The long sides of a linear axis need covers, 800 a year, one design for either side and for two widths of axis. Measure depth inward from the cover's outer face and height from the base's sole.

The base has a bead along its edge, from 2.8 to 5 deep, standing on a flange at height 20 and ending at 24. From height 12 up, the flange's own side face is 2.8 deep too. Below height 12 the room belongs to a tray. The cover's top edge, at height 70, is the lower side of a slot and carries a magnet band 4 high and 1.5 thick, flush with the outer face. A seal slider runs 1 mm outside that face, so nothing may stand proud.

Guide blocks pass inside at a depth of 12 mm, from height 46 upward. The end caps are 1040 mm apart and have 4.5 mm screw holes at depth 4.5, height 57. The cover must come off without disturbing the base.

One constant profile does everything here, so it is a 6063-T6 extrusion, sawn to 1039.4 mm so that it never holds the caps apart.

At the bottom a hook wraps the base's bead with 0.3 mm of play and rests on the flange. The cover slides on lengthwise and needs no screws along its length. One M4 thread in each end, 11 mm deep, holds it to the caps. The thread runs in a boss 9 mm deep, which leaves 3 mm to the passing guide blocks.

The wall is 2.5 mm. It thickens to 4 mm at the top edge, so that 2.5 mm remains behind the magnet's rebate. The outer face is flat for the slider, apart from three V-lines about 0.6 mm deep. Both ends are tapped alike, so the same piece turned round serves the other side.

The model, in build123d:

```python
"""Side cover."""

from build123d import *

LENGTH = 1040  # of a base, between the end caps
COVER_L = LENGTH - 0.6
PITCH = {3: 0.5, 4: 0.7, 5: 0.8, 6: 1, 8: 1.25, 10: 1.5, 12: 1.75}  # ISO 261 coarse
COVER_TAP = (4, 11)
GROOVE_Z = 12
FLANGE_Z = 20
BEAD_IN = 5
BEAD_Z = 24
SIDE_TOP, SIDE_T, SIDE_LINES, SIDE_SCREW = 70, 2.5, (24.5, 38, 51.5), (4.5, 57)
MAGNET_W, MAGNET_T = 4, 1.5
SIDES = (-1, 1)
TOP = (Align.CENTER, Align.CENTER, Align.MAX)


def facing(at, normal):
    """A place on a face, its z pointing out of the face."""
    return Plane(at, z_dir=normal).location


def on_ends(points, x):
    return [facing((s * x, y, z), (s, 0, 0)) for s in SIDES for y, z in points]


def drill_depth(d, deep):
    return deep + 2 * PITCH[d]


def tapped(places, d, deep):
    """Blind threads with their tap drill's run-on, as a solid to take away."""
    with BuildPart() as holes:
        with Locations(*places):
            Cylinder(d / 2, deep, align=TOP)
            Cylinder((d - PITCH[d]) / 2, drill_depth(d, deep), align=TOP)
    return holes.part


def rounded(points):
    """A face from corners (x, y) or (x, y, radius)."""
    with BuildSketch() as shape:
        with BuildLine():
            Polyline([p[:2] for p in points], close=True)
        make_face()
        for x, y, r in [p for p in points if len(p) == 3]:
            fillet(shape.vertices().sort_by_distance((x, y, 0))[0], r)
    return shape.sketch


def side_section():
    """The outer face lies on y = 0."""
    boss, z, hook = 2 * SIDE_SCREW[0], SIDE_SCREW[1], BEAD_Z + 0.3
    with BuildSketch() as section:
        add(rounded([
            (0, GROOVE_Z), (0, SIDE_TOP - MAGNET_W), (-MAGNET_T, SIDE_TOP - MAGNET_W), (-MAGNET_T, SIDE_TOP), (-4, SIDE_TOP),
            (-4, z + 6), (-boss, z + 4, 2), (-boss, z - 4, 2), (-SIDE_T, z - 6, 2), (-SIDE_T, hook + 2), (-BEAD_IN - 2.3, hook + 2, 1),
            (-BEAD_IN - 2.3, FLANGE_Z), (-BEAD_IN - 0.3, FLANGE_Z), (-BEAD_IN - 0.3, hook), (-SIDE_T, hook), (-SIDE_T, GROOVE_Z)]))
        with Locations(*[(0, line) for line in SIDE_LINES]):
            Rectangle(0.9, 0.9, rotation=45, mode=Mode.SUBTRACT)
    return section.sketch


with BuildPart() as cover:
    extrude(Plane.YZ * side_section(), COVER_L / 2, dir=(1, 0, 0), both=True)
    add(tapped(on_ends([(-SIDE_SCREW[0], SIDE_SCREW[1])], COVER_L / 2), *COVER_TAP), mode=Mode.SUBTRACT)

result = cover.part
```
